We need 60 brackets a year to hold an 18.1 inch monitor behind the front of a standing control console.

Take the middle of the monitor's back as datum. The monitor is 420 mm wide, 330 high and 62 deep, weighs 5.7 kg, and has M4 threads on the 100 mm VESA square. Its sockets lie 120 mm below the datum, 110 mm to the left and 150 mm to the right as seen from the front; each is 25 mm wide and must stay free for its plug.

Two cross rails, welded into the frame, carry it. Each has two M5 rivet nuts, 50 mm left and right of the middle: one pair 199 mm above the datum, the other 226 mm below. The nuts' heads face backward and lie 13 mm ahead of the monitor's back. The bracket goes on from behind. Foam round the 400 × 300 mm window of the front cover is squeezed from 22 to 15.5 mm against the monitor's bezel and presses the monitor backward. Indoor air at 20 to 25 °C, no shocks in use.

The monitor's back lies 13 mm behind the nuts it hangs from, so the bracket is one strip of sheet that steps back 13 mm, runs down behind the monitor and steps forward again. It is laser cut from 2 mm DC01, folded four times and powder coated; 60 a year would not repay a press tool.

- **Width 140 mm.** This leaves 17 mm of sheet beside the holes, and the nearer socket, whose edge is 97.5 mm from the middle, stays 27 mm clear.
- **Steps 173 mm above and below the middle.** They clear the monitor's case by 8 mm.
- **Strength.** The weight is 5.7 × 9.81 = 56 N, with its centre about 32 mm ahead of the sheet. If one section through two VESA holes took the whole moment, it would see 56 × 32 / 87 mm³ = 21 MPa. The foam adds more: it covers 186 cm² of the bezel, and a soft foam squeezed by 30% presses with up to about 5 kPa, which makes 93 N. With hinged ends, the lower rail takes 43.5 N of this, 176 mm from the lower VESA holes: 43.5 × 176 / 87 = 88 MPa. Together that is 109 MPa, under the 140 MPa at which DC01 may yield, so the foam must be a soft one. The strip bows back 3 mm at most, and the foam follows.
- **Holes.** 4.5 mm for the monitor and 5.5 mm for the rails, all reached from behind. Round holes at both rails would allow only 0.5 mm of error in the 425 mm between the upper and lower nuts, and the welded frame and the four folds can be out by 2 mm or more. So the lower pair are upright slots of 5.5 × 11.5 mm, which allow 3.5 mm; the upper pair stays round and carries the weight.

The model, in FreeCAD:

```python
"""Monitor bracket.

Its origin lies 13 mm ahead of the middle of the monitor's back, level with the heads of the
rivet nuts; x runs to the right as seen from the front, y backward and z up.
The constants give places in the console: y from the front of its posts, z from the floor.
"""

import FreeCAD as App
import Part
from FreeCAD import Vector

BACK = Vector(0, 1, 0)
SIDES = (-1, 1)

TAPPING_D = 2.9
CLEARANCE = {2.5: 2.9, TAPPING_D: 3.4, 3: 3.4, 4: 4.5, 5: 5.5, 6: 6.6, 8: 9, 10: 11, 16: 17.5}
RIVET_HEAD = 1
GAUGE = 2  # thickness of the sheet
TUBE_H = 40
SCREEN_RAIL_Z = (1195, 1620)
SCREEN_Z = 1421
MONITOR = (420, 330, 62)
MONITOR_FACE = -8
VESA = 100
MONITOR_BACK = MONITOR_FACE + MONITOR[2]
MONITOR_BRACKET_W, MONITOR_BRACKET_AT = 140, Vector(0, TUBE_H + RIVET_HEAD, SCREEN_Z)

# Like screws: diameter, length and the places of the faces under their heads
VESA_SCREWS = (4, 8, [Vector(i * VESA / 2, MONITOR_BACK + GAUGE, SCREEN_Z + j * VESA / 2) for i in SIDES for j in SIDES])
LOWER_SCREWS, UPPER_SCREWS = [(5, 12, [Vector(s * 50, TUBE_H + RIVET_HEAD + GAUGE, z) for s in SIDES]) for z in SCREEN_RAIL_Z]
SLOT_PLAY = 3  # up and down at the lower screws, for the scatter of the welded frame and the folds


def bends(sheet, spots):
    """The edges across the sheet that pass through the spots of its section."""
    return [e for e in sheet.Edges
            if abs(e.Length - MONITOR_BRACKET_W) < 0.001
            and any((e.CenterOfMass - Vector(0, y, z)).Length < 0.001 for y, z in spots)]


def clear(piece, where, *sets):
    """Clearance holes for the screws, in a piece which stands at where."""
    holes = []
    for d, length, places in sets:
        for place in places:
            holes.append(Part.makeCylinder(CLEARANCE[d] / 2, length, place - where, BACK * -1))
    return piece.cut(holes)


def slots(piece, where, screws, play):
    """Upright clearance slots, in which each screw can stand so far up or down."""
    d, length, places = screws
    r = CLEARANCE[d] / 2
    holes = []
    for place in places:
        spots = [place - where + Vector(x, 0, z)
                 for x, z in ((-r, play), (0, play + r), (r, play), (r, -play), (0, -play - r), (-r, -play))]
        edges = [Part.Arc(*spots[:3]).toShape(), Part.makeLine(spots[2], spots[3]),
                 Part.Arc(*spots[3:]).toShape(), Part.makeLine(spots[5], spots[0])]
        holes.append(Part.Face(Part.Wire(edges)).extrude(BACK * -length))
    return piece.cut(holes)


low, high, step = SCREEN_RAIL_Z[0] - SCREEN_Z, SCREEN_RAIL_Z[1] - SCREEN_Z, MONITOR_BACK - MONITOR_BRACKET_AT.y
room = MONITOR[1] / 2 + 8

# Section of the folded sheet, as (y, z) along its two faces
front = [(0, high + 16), (0, room), (step, room), (step, -room), (0, -room), (0, low - 16)]
back = [
    (GAUGE, high + 16),
    (GAUGE, room + GAUGE),
    (step + GAUGE, room + GAUGE),
    (step + GAUGE, -room - GAUGE),
    (GAUGE, -room - GAUGE),
    (GAUGE, low - 16),
]
outline = [Vector(-MONITOR_BRACKET_W / 2, y, z) for y, z in front + back[::-1]]
section = Part.Face(Part.makePolygon(outline + outline[:1]))
bracket = section.extrude(Vector(MONITOR_BRACKET_W, 0, 0))

# The inside radius of the bends is the gauge
inner = [back[1], front[2], front[3], back[4]]
outer = [front[1], back[2], back[3], front[4]]
bracket = bracket.makeFillet(GAUGE, bends(bracket, inner))
bracket = bracket.makeFillet(2 * GAUGE, bends(bracket, outer))

bracket = clear(bracket, MONITOR_BRACKET_AT, VESA_SCREWS, UPPER_SCREWS)
bracket = slots(bracket, MONITOR_BRACKET_AT, LOWER_SCREWS, SLOT_PLAY)

result = bracket
Part.show(result)
```
